The front wall of an RF box carries two fans and the connectors. Datum: the box's outer lower left corner; x right, z up, y inward.

Box: 342 long; cover inside faces at x 2 and 340, z 2; base plate underside at z 122. Their M3 screws enter 7.5 behind the front: from below at x 25, 120, 222, 317; from above at x 9, 94.5, 180, 265; from both ends at z 22 and 95.

Partition: 8 thick at x 201, M3 threads at z 13, 63.5, 114; its top corner reaches y 8.

Fans, 80 mm, M4 on 71.5 square: (51.5, 63), (136.5, 63). Air openings 7 mm wide at most.

Control board, 10 behind the panel, M3: x 216, z 28, 69, 110; (329, 28), (329, 82), (280, 52), (308, 111).

Connectors: size 11 socket (235, 103), M3 on 21.4 square; D-subs (294, 100), (294, 78); RJ45 (322, 98). Lamps, 3 mm: x 333, z 38, 43.5, 49. Fan-lead grommet, 8 mm hole: (217, 16).

Yearly need: 400.

Air has to pass and RF has to stay in, so each fan blows at a grille of 88 square holes of 6 mm. That many equal holes suit a turret punch, one stroke each, and the sheet is then bent on a brake. The 7.6 mm pitch leaves webs of 1.6 mm in 2 mm sheet. That is thin for punching, and I accept it for the open area: 88 x 35 mm² is about 3,100 mm² per fan. Not all of that carries air, as the fan lies flat on the panel and blows only between its 36 mm hub and its 77 mm opening. That ring is 3,640 mm², and the grille leaves 35 / 7.6² = 61% of it open, about 2,200 mm².

I use 5052-H32 because it bends at a radius of one thickness, and a conductive coat for the seams. Four flanges reach 13 mm inward and hold M3 clinch nuts for the cover and base plate. The upper flange has ears out to the corners, since the base screw at x = 9 lands there, and a 10 mm notch for the partition's corner.

The fans screw into M4 clinch nuts, so they come off from outside. Four of the board's seven fixings are blind standoffs that leave the front smooth. Holes near a bend are drilled after bending, so that they stay round.

The model, in CadQuery:

```python
"""Front panel."""

from math import hypot
import cadquery as cq

CLEAR = {3: 3.4, 4: 4.5, 6: 6.6}
CLINCH = {3: (4.2, 6.3, 1.5), 4: (5.4, 7.9, 2)}  # shank, body, height
PLAY, CUT_PLAY = 0.2, 0.5  # the larger one at the partition's cut edges
L, H = 342, 125
T, BASE_T = 2, 3
ROOF = H - BASE_T
FLANGE = 13
INSET = 7.5
CORNER = 5
SIDE_Z, FLOOR_X = (22, 95), (25, 120, 222, 317)
EDGE_X = 265
VENT_D = 6
VENT_R = 1
RAIL_X = -3
FRONT_RAIL, RAIL_END = 195, 12
WALL_X, WALL_T = 201, 8
WALL_Z = (13, 63.5, 114)
WALL_TOE = 8
FAN = 80
FAN_HOLES = 71.5
FANS = ((51.5, 63), (136.5, 63))
GRILLE_PITCH, GRILLE_ROWS = 7.6, 10
POWER, POWER_CUT, POWER_HOLES = (235, 103), 19, 21.4  # circular plastic socket, shell size 11
USER, SERIAL, DSUB_HOLES, DSUB_CUT = (294, 100), (294, 78), 25, (20.5, 11.4)  # D-sub 9, IEC 60807-3, rear-mount cut-out
DSUB_SLOT = 3.1
WINDOW_R = 1.5
SERVICE = (322, 98)
SERVICE_CUT = (17, 18)
LAMPS = [(333, 38 + 5.5 * i) for i in range(3)]
GROMMET, GROMMET_D = (217, 16), 8
SPARE_HOLE, SPARE_D = (190, 86.5), 3.4
SPACERS = [(216, z) for z in (28, 69, 110)]
STANDOFFS = [(329, 28), (329, 82), (280, 52), (308, 111)]  # blind and flush, under the panel's label


def corners(a, b=None, at=(0, 0)):
    return [(at[0] + i * a / 2, at[1] + j * (b or a) / 2) for j in (1, -1) for i in (-1, 1)]


def rail_screws(length):
    return [RAIL_X + x for x in (RAIL_END, length / 2, length - RAIL_END)]


ROOF_HOLES = [(x, INSET) for x in (*rail_screws(FRONT_RAIL), EDGE_X)]
FLOOR_HOLES = [(x, INSET) for x in FLOOR_X]
SIDE_HOLES = [(INSET, z) for z in SIDE_Z]
FAN_SEATS = [p for at in FANS for p in corners(FAN_HOLES, at=at)]
POWER_SEATS = corners(POWER_HOLES, at=POWER)
GRILLE_LINES = [(i - (GRILLE_ROWS - 1) / 2) * GRILLE_PITCH for i in range(GRILLE_ROWS)]
FAN_ROWS = [[(x, z) for x in GRILLE_LINES if hypot(x, z) < FAN / 2] for z in GRILLE_LINES]
VENTS = [(at[0] + x, at[1] + z) for at in FANS for row in FAN_ROWS for x, z in row]


def holes(points, d, depth=-T, plane="XZ", origin=(0, 0, 0)):
    return cq.Workplane(plane, origin=origin).pushPoints(points).circle(d / 2).extrude(depth)


def windows(points, width, height, r):
    """Rounded rectangular cut-outs through the front."""
    window = cq.Workplane("XY").rect(width, height).extrude(-T).edges("|Z").fillet(r).val()
    return (
        cq.Workplane("XZ")
        .pushPoints(points)
        .eachpoint(lambda loc: window.moved(loc), useLocalCoordinates=True)
    )


def block(x, y, z, bend, r):
    """A block from y back to the flange edge, its two front edges along the bend rounded."""
    return (
        cq.Workplane("XY", origin=(x[0], y, z[0]))
        .box(x[1] - x[0], FLANGE - y, z[1] - z[0], centered=False)
        .edges(f"|{bend} and <Y")
        .fillet(r)
    )


def pan():
    """A wall with four flanges; ears carry the upper one out to the corners."""
    across = (T + CORNER, L - T - CORNER)
    upright = (T + CORNER, ROOF - CORNER)
    side = T + PLAY
    floor_and_roof = block(across, 0, (T, ROOF), "X", 2 * T).cut(
        block(across, T, (2 * T, ROOF - T), "X", T)
    )
    sides = block((side, L - side), 0, upright, "Z", 2 * T).cut(
        block((side + T, L - side - T), T, upright, "Z", T)
    )
    ears = cq.Workplane("XY", origin=(L / 2, FLANGE / 2 + T, ROOF - T / 2)).box(
        L - 2 * T - 1, FLANGE - 2 * T, T
    )
    return floor_and_roof.union(sides).union(ears)


panel = pan().cut(
    cq.Workplane("XY", origin=(WALL_X, FLANGE, ROOF - T / 2)).box(
        WALL_T + T, 2 * (FLANGE - WALL_TOE + CUT_PLAY), T
    )
)

panel = (
    panel.cut(windows(VENTS, VENT_D, VENT_D, VENT_R))
    .cut(windows([USER, SERIAL], *DSUB_CUT, WINDOW_R))
    .cut(
        cq.Workplane("XZ")
        .pushPoints([USER, SERIAL])
        .slot2D(DSUB_HOLES + DSUB_SLOT, DSUB_SLOT)
        .extrude(-T)
    )
    .cut(windows([SERVICE], *SERVICE_CUT, WINDOW_R))
)
for at, d in ((POWER, POWER_CUT), (GROMMET, GROMMET_D), (SPARE_HOLE, SPARE_D)):
    panel = panel.cut(holes([at], d))

result = (
    panel.cut(holes(ROOF_HOLES, CLINCH[3][0], -T, "XY", (0, 0, ROOF)))
    .cut(holes(FLOOR_HOLES, CLINCH[3][0], T, "XY", (0, 0, T)))
    .cut(holes(SIDE_HOLES, CLINCH[3][0], L, "YZ"))
    .cut(holes(FAN_SEATS + STANDOFFS, CLINCH[4][0]))
    .cut(holes([(WALL_X, z) for z in WALL_Z] + POWER_SEATS + SPACERS + LAMPS, CLEAR[3]))
)
```
